- Carries a pair of swivel castors above an open bay, 184 mm wide, in the base plate of a waiter robot. One at each end; 300 a year.
- Datum: plate top, on the bay's centre line, 134 mm out from the robot's middle; x points outward. M6 threads in the plate at x ±14, y ±114.
- Castors: seats at z = 42, swivel axes at x = 26, y ±46. Bolts M6 on 48 x 48; swing radius 42. They are replaced from below.
- Front end: a 20 mm post hangs below at x = 58, y = 0, on an M6 screw. It carries a skid that catches the robot if it pitches forward, and can then take the castors' whole load.
- Rear end: a 7.6 kg battery stack stands on top, held by M4 screws from below at x = 0 and 45, y = 0. A 25 mm strap passes underneath along y = 0. The stack has pockets 12 wide and 8 deep over the castor bolts.
- The cover's opening leaves 44 mm round each castor axis, and ends at x = 70 between them.
- Load: 300 N on the two castors in hard braking. Indoors, damp floor.

One piece should serve both ends, so it takes the holes for post and battery alike. I laser-cut it from 4 mm S235, bend it to a top hat and powder coat it.

The legs stand 180 mm apart inside, which leaves 44 mm beside each swivel axis for a swing of 42. The strip is 50 mm wide at the legs. Its crown widens outward to x = 59 to back the castor plates, with a tongue to x = 68 round the post's screw. Chamfered corners keep it inside the cover's opening.

With 150 N on each castor and the crown taken as simply supported, the moment is 150 x 46 = 6.9 N m. Across the holes on the centre line that gives about 38 MPa. If the robot pitches onto its skid, the post puts the 300 N midway between the legs: 150 x 92 = 13.8 N m and about 76 MPa in the crown. The post also stands 58 mm out from the legs' middle and levers at the feet, so the outer screw of each foot holds up to 150 x 72 / 28 = 386 N. It sits 22 mm from the leg, which makes 8.5 N m on its half of the foot, 25 mm wide, and about 127 MPa. That is the highest stress, a little over half of the 235 MPa at which S235 yields.

The castor holes are 8.7 mm for clinch nuts, so a castor unscrews from below with the battery in place. The M4 holes are countersunk underneath, and the strap lies flat over the heads.

The part in FreeCAD (millimetres):

```python
"""Castor bridge."""

import math
import FreeCAD as App
import Part
from FreeCAD import Vector

HEM_Z = 28
CASTOR_X, CASTOR_Y, CASTOR_ROOM = 160, 46, 44  # castor axes from the robot's middle, and the room round each
BRIDGE_X, BRIDGE_W, BRIDGE_T, BRIDGE_L, BRIDGE_FEET, BRIDGE_NOSE, NOSE_CHAMFER, CLINCH_HOLE = 134, 50, 4, 252, (28, 228), (59, 79), 6, 8.7
BRIDGE_GAP = 2 * (CASTOR_Y + CASTOR_ROOM)
NOSE_SKID_X = 192
SKID_POST_D = 20
CRADLE_PITCH = 45
STRAP_W = 25
CLEAR = {3: 3.4, 4: 4.5, 5: 5.5, 6: 6.6, 8: 9}  # ISO 273 clearance holes
SUNK = {3: 6.9, 4: 9.2, 5: 11.4}  # countersinks for ISO 10642 heads
SIDES = (-1, 1)  # both ways along an axis
CASTOR_H = 70  # total height, floor to plate top
CASTOR_HX = 48  # bolt holes apart, along the plate's length
CASTOR_HY = 48  # bolt holes apart, along its width


def grid(x, y):
    """The corners of a centred rectangle."""
    return [(i * x / 2, j * y / 2) for i in SIDES for j in SIDES]


def prism(points, direction):
    """A closed outline, extruded."""
    return Part.Face(Part.makePolygon(points + points[:1])).extrude(direction)


def countersunk(z, spots, d, head, depth):
    """Holes with a 90 degree countersink up from a level underside, to subtract."""
    holes = []
    for x, y in spots:
        sink = Part.makeCone(head / 2 + 1, d / 2, (head - d) / 2 + 1, Vector(x, y, z - 1))
        holes.append(sink.fuse(Part.makeCylinder(d / 2, depth, Vector(x, y, z))))
    return holes


def hat(gap, height, length, width, t):
    """A bent top hat along Y, gap wide and height high inside; every inside radius is t."""
    half = [(gap / 2, height), (gap / 2, 0), (length / 2, 0), (length / 2, t), (gap / 2 + t, t), (gap / 2 + t, height + t)]
    outline = half + [(-y, z) for y, z in half[::-1]]
    bent = prism([Vector(-width / 2, y, z) for y, z in outline], Vector(width, 0, 0))
    for corners, radius in (((half[0], half[4]), t), ((half[1], half[5]), 2 * t)):
        edges = []
        for e in bent.Edges:
            c = e.CenterOfMass
            if abs(c.x) < 0.01 and any(math.dist((abs(c.y), c.z), corner) < 0.01 for corner in corners):
                edges.append(e)
        bent = bent.makeFillet(radius, edges)
    return bent


BRIDGE_H, SWIVELS = CASTOR_H - HEM_Z, [(CASTOR_X - BRIDGE_X, side * CASTOR_Y) for side in SIDES]
CASTOR_BOLTS = [(x + dx, y + dy) for x, y in SWIVELS for dx, dy in grid(CASTOR_HX, CASTOR_HY)]
NOSE_SKID, CRADLE_SCREWS = (NOSE_SKID_X - BRIDGE_X, 0), [(0, 0), (CRADLE_PITCH, 0)]
NOSE_HALF = ((BRIDGE_W / 2, BRIDGE_NOSE[1]), (BRIDGE_NOSE[0] - NOSE_CHAMFER, BRIDGE_NOSE[1]), (BRIDGE_NOSE[0], BRIDGE_NOSE[1] - NOSE_CHAMFER),  # its corners pass the cover's opening
             (BRIDGE_NOSE[0], 3 * SKID_POST_D / 2), (NOSE_SKID[0] + SKID_POST_D / 2, STRAP_W / 2))
NOSE_OUTLINE = [(x, side * y) for side in SIDES for x, y in NOSE_HALF[::-side]]

bridge = hat(BRIDGE_GAP, BRIDGE_H, BRIDGE_L, BRIDGE_W, BRIDGE_T)
nose = prism([Vector(x, y, BRIDGE_H) for x, y in NOSE_OUTLINE], Vector(0, 0, BRIDGE_T))
bridge = bridge.fuse(nose).removeSplitter()

holes = countersunk(BRIDGE_H, CRADLE_SCREWS, CLEAR[4], SUNK[4], BRIDGE_T + 1)
for spots, d in ((grid(*BRIDGE_FEET) + [NOSE_SKID], CLEAR[6]), (CASTOR_BOLTS, CLINCH_HOLE)):
    for x, y in spots:
        holes.append(Part.makeCylinder(d / 2, BRIDGE_H + BRIDGE_T + 2, Vector(x, y, -1)))
bridge = bridge.cut(holes).removeSplitter()

result = bridge
Part.show(result)
```
